Inside a serving robot's chest, 30 times a year, a small computer, a 12 V converter and a radio (0.3 kg together) need a floor, and an upright circuit board needs four supports. In mm from mid-axle on the runway (x left, y back, z up), two posts offer rear faces at y −87, with M5 holes at x ±97.5, z 240 and 340; their outer sides are at x ±105, and flat side plates are screwed to them from z 310 to 374. The computer's M3 holes are ±46, ±32 from (−48, −28), the converter's ±33 from (56, −46), the radio's ±24 from (56, −4). The board hangs on M4 pillars, 100 long, from x ±80, z 257 and 343. Motor leads pass below at z 213, and leads from a screen in front must come through between the posts.

A floor and an upright back at right angles ask for one folded sheet. It is 2 mm 5052-H32, laser cut and bent once over a 2 mm radius. The load is small: 0.3 kg at 60 mm from the fold makes under 0.2 N m, about 1.3 MPa across the 209 mm width.

The floor's top lies at z 222 and runs back to y 16, which takes all three units. Its eight fixing points are 4.2 mm holes for M3 nuts pressed in from below. The nuts reach down only to z 218.5, clear of the motor leads.

The back is cut open from z 236 upward over 144 mm, so the screen's leads pass through. What remains is a 32.5 mm ear on each post. Each ear has two 5.5 mm holes for the post screws and two 5.4 mm holes for the M4 nuts that hold the board's pillars.

The sheet is 209 mm wide and ends 0.5 mm short of the posts' outer sides. At 210 mm it would end flush with them and have no play between the side plates, and one cut slightly wide would hold them off the posts.

The model, in build123d:

```python
"""Shelf."""

import math
from build123d import *

CLEAR = {3: 3.4, 4: 4.5, 5: 5.5, 6: 6.6}  # clearance holes
CLINCH = {3: (4.2, 6.3, 1.5), 4: (5.4, 7.9, 2), 5: (6.4, 8.7, 2), 6: (8.7, 11, 4)}  # shank, body, height
MOTION_Z = 300
MOTION_HOLES = [(x, y) for x in (-80, 80) for y in (-43, 43)]
POST = 15
POST_X = 97.5
POST_YS = (-94.5, 142.5)
POST_CROSS_ZS = (240, 340)
FRAME_X = POST_X + POST / 2
POST_SCREWS = [(s * POST_X, z) for s in (1, -1) for z in POST_CROSS_ZS]  # x and z of the screws that hold the shelf to the posts
SHELF_T, SHELF_Z, SHELF_TOP, SHELF_Y0, SHELF_Y1, SHELF_EAR = 2, 222, 350, POST_YS[0] + POST / 2, 16, 72
SHELF_PLAY = 0.5  # between each end and the side plate
COMPUTER_AT, COMPUTER_HOLES = (-48, -28), [(x, y) for x in (-46, 46) for y in (-32, 32)]
CONVERTER_AT, CONVERTER_PITCH, RADIO_AT, RADIO_PITCH = (56, -46), 66, (56, -4), 48


def outline(corners, inset=0):
    """A face from its corners, drawn in by inset."""
    points, turns = [Vector(u, v) for u, v, _ in corners], []
    for k, (_, _, r) in enumerate(corners):
        a, b = (points[k] - points[k - 1]).normalized(), (points[(k + 1) % len(points)] - points[k]).normalized()
        bend = math.atan2(a.cross(b).Z, a.dot(b))
        corner = points[k] + Vector(-a.Y - b.Y, a.X + b.X).normalized() * (inset / math.cos(bend / 2))
        radius = max(r - math.copysign(1, bend) * inset, 0.5) if r > 0 else 0
        run = radius * abs(math.tan(bend / 2)) if r > 0 else -r
        turns.append((corner - a * run, corner + b * run, -math.copysign(radius, bend)))
    with BuildSketch() as face:
        with BuildLine():
            for (start, end, radius), following in zip(turns, turns[1:] + turns[:1]):
                if radius:
                    RadiusArc(start, end, radius)
                elif start != end:
                    Line(start, end)
                if following[0] != end:
                    Line(end, following[0])
        make_face()
    return face.sketch.face()


def bent(path, t, radius=None):
    """The section of a sheet that lies left of the path, bent over a radius, or over one of its thickness."""
    points, near, far, r = [Vector(p) for p in path], [], [], radius or t
    ways = [(b - a).normalized() for a, b in zip(points, points[1:])]
    for p, a, b in zip(points, [ways[0], *ways], [*ways, ways[-1]]):
        turn = round(a.cross(b).Z)
        q = p + Vector(-a.Y - b.Y, a.X + b.X) * (t / (1 + a.dot(b)))
        near.append((p.X, p.Y, {0: 0, 1: r + t, -1: r}[turn]))
        far.append((q.X, q.Y, {0: 0, 1: r, -1: r + t}[turn]))
    return outline(near + far[::-1])


def across(y):
    """An upright sketch plane at y, with x and z as its axes; it faces the front."""
    return Plane.XZ.offset(-y)


def level(z):
    return Plane.XY.offset(z)


def spots(plane, points):
    return Locations([plane * Pos(u, v) for u, v in points])


def pair(pitch, centre):
    return [(centre[0] + a * pitch / 2, centre[1]) for a in (1, -1)]


def shifted(points, by):
    return [(u + by[0], v + by[1]) for u, v in points]


def shelf_nuts():
    return shifted(COMPUTER_HOLES, COMPUTER_AT) + pair(CONVERTER_PITCH, CONVERTER_AT) + pair(RADIO_PITCH, RADIO_AT)


under = SHELF_Z - SHELF_T
with BuildPart() as shelf:
    extrude(Plane.YZ * bent([(SHELF_Y0, SHELF_TOP), (SHELF_Y0, under), (SHELF_Y1, under)], SHELF_T), amount=FRAME_X - SHELF_PLAY, both=True)
    with BuildSketch(across(SHELF_Y0)):
        with Locations((0, SHELF_TOP)):
            RectangleRounded(2 * SHELF_EAR, 2 * (SHELF_TOP - SHELF_Z - 14), 10)  # leaves an ear on each post
    extrude(amount=-SHELF_T, mode=Mode.SUBTRACT)
    with spots(across(SHELF_Y0), POST_SCREWS):
        Hole(CLEAR[5] / 2)
    with spots(across(SHELF_Y0), shifted(MOTION_HOLES, (0, MOTION_Z))):
        Hole(CLINCH[4][0] / 2)
    with spots(level(SHELF_Z), shelf_nuts()):
        Hole(CLINCH[3][0] / 2, 4)

result = shelf.part
```
